In front of a small aerial camera, a ring holds the window and closes the mouth of the ball that the camera sits in. Measured along the line of sight from the ball's centre, the ball's front wall runs from 35.4 to 37.3 mm and has a 29 mm round mouth, split down the middle because the ball closes from two sides; the window is a glass disc of 20 x 1.5 mm, and the 18 mm lens ends at 33.3 mm, give or take the 2 mm that the camera slides either way for balance. A fixed shell passes 19.2 mm to one side of the line of sight as the ball tilts, drizzle and light knocks come from the front, stray reflections spoil the picture, and 30 are wanted a year.

Everything here is round and the window needs a true seat, so the ring is turned from aluminium 6061-T6. Black anodising keeps reflections down.

Because the ball closes from two sides, the ring needs no screws. A groove 2.4 mm wide with a 28.5 mm neck takes the 1.9 mm wall, and glue in one half of the ball takes up the play. The flange behind the wall is 32 mm across and the one in front 34, so neither passes the 29 mm mouth. The front flange stays 2.2 mm short of the fixed shell.

The window goes in from behind, into a 20.2 mm bore, and is bonded against a shoulder at 37.5 mm. A knock from the front therefore meets the metal rim first, 3.5 mm ahead of the glass. The back edge at 33.6 mm stays clear of the lens. With the camera slid fully forward the lens reaches 35.3 mm and stands in the bore, with 1.1 mm round it and 0.7 mm to the glass.

The opening is 16 mm across and widens to 28 at the front, to keep the rim out of the picture. That isn't yet sure at the zoom's widest view: the opening is narrower than the lens, and its edge at 38.5 mm lies 5.2 mm ahead of it, or 7.2 with the camera slid back. Check it against the angle of view and entrance pupil on the camera's data sheet before the ring is turned.

The part in build123d (millimetres):

```python
"""Lens bezel."""

from build123d import *

PLAY = 0.5  # on the neck's diameter and the groove's width, as the ball is sintered nylon
EDGE = 0.4  # broken edges and lead-ins
BALL_FACE, BALL_MOUTH = (35.4, 37.3), 29
BEZEL_D, BEZEL_FRONT, BEZEL_BACK, BEZEL_FLANGE, BEZEL_CONE, APERTURE = 34, 41, 33.6, 32, 28, 16
WINDOW_D = 20
WINDOW_X = 37.5


def bezel_profile():
    """Outside and inside of the lens bezel from back to front, as (x, radius)."""
    groove, neck, seat = (BALL_FACE[0] - PLAY, BALL_FACE[1]), (BALL_MOUTH - PLAY) / 2, WINDOW_D / 2 + 0.1
    outside = [(BEZEL_BACK, BEZEL_FLANGE / 2), (groove[0], BEZEL_FLANGE / 2), (groove[0], neck), (groove[1], neck), (groove[1], BEZEL_D / 2),
               (BEZEL_FRONT - 1, BEZEL_D / 2), (BEZEL_FRONT, BEZEL_D / 2 - 1)]
    inside = [(BEZEL_BACK, seat + EDGE), (BEZEL_BACK + EDGE, seat), (WINDOW_X, seat), (WINDOW_X, APERTURE / 2), (WINDOW_X + 1, APERTURE / 2), (BEZEL_FRONT, BEZEL_CONE / 2)]
    return outside, inside


outside, inside = bezel_profile()
with BuildPart() as bezel:
    with BuildSketch():
        Polygon(*inside, *outside[::-1], align=None)
    revolve(axis=Axis.X)

result = bezel.part
```
